A lever microswitch at 220 V is screwed to an earthed aluminium plate. Its bare solder tabs stand close to the metal, so something must lie between them. Positions are from the corner of the switch where its lever side meets one end, with x along that side.

- Switch body: 20 mm along x, 10 mm along y.
- Two M2 screws pass through at x 5.25 and 14.75, y 7.5.
- Three tabs, 0.6 mm wide, at x 2, 10 and 18. They reach to y 13.5.
- At least 4 mm of cover is wanted past every tab.
- A moving striker presses the lever on the y = 0 side, so nothing may stick out there.
- The height under the switch is free up to 1.5 mm.
- Flame-retardant, 5 to 40 °C. We need 600 a year.

A flat sheet under the whole switch is enough, and the switch's own screws hold it. It is 26 × 18 mm. Along x it runs from −3 to 23 mm, which leaves 4.7 mm past the outer tabs. Along y it runs from 0 to 18 mm, 4.5 mm past the tab ends. It is flush with the switch on the lever side, so the striker's path stays free.

The material is polycarbonate of flame class V0, 1 mm thick. That is stiff enough to stay flat where it overhangs the switch, and within the height allowed.

Two 2.2 mm holes let the M2 screws through. The corners have a 2 mm radius. At 600 a year a mould would not pay, so the outline and holes are punched from sheet in one stroke of a simple die. A laser would char the polycarbonate, and a charred edge can conduct.

The part in FreeCAD (millimetres):

```python
"""Insulator. Lies under a switch and reaches at least 4 past its live tabs.

The origin is at the hinge of the switch's lever; the corner that the brief
measures from is at x -18, y 0.5. The underside is at z = 0.
"""

import FreeCAD as App
import Part
from FreeCAD import Vector

SLIP = 0.1
SWITCH_W = 10
SWITCH_AT = (-8, 5.5)
SWITCH_HOLES = [(-12.75, 8), (-3.25, 8)]
INSULATOR, INSULATOR_T = (26, 18), 1

corner = Vector(SWITCH_AT[0] - INSULATOR[0] / 2, SWITCH_AT[1] - SWITCH_W / 2, 0)
plate = Part.makeBox(*INSULATOR, INSULATOR_T, corner)
upright = [e for e in plate.Edges if abs(e.Length - INSULATOR_T) < 1e-6]
plate = plate.makeFillet(2, upright)

holes = [
    Part.makeCylinder(2 / 2 + SLIP, INSULATOR_T + 2, Vector(x, y, -1))
    for x, y in SWITCH_HOLES
]

result = plate.cut(holes)
Part.show(result)
```
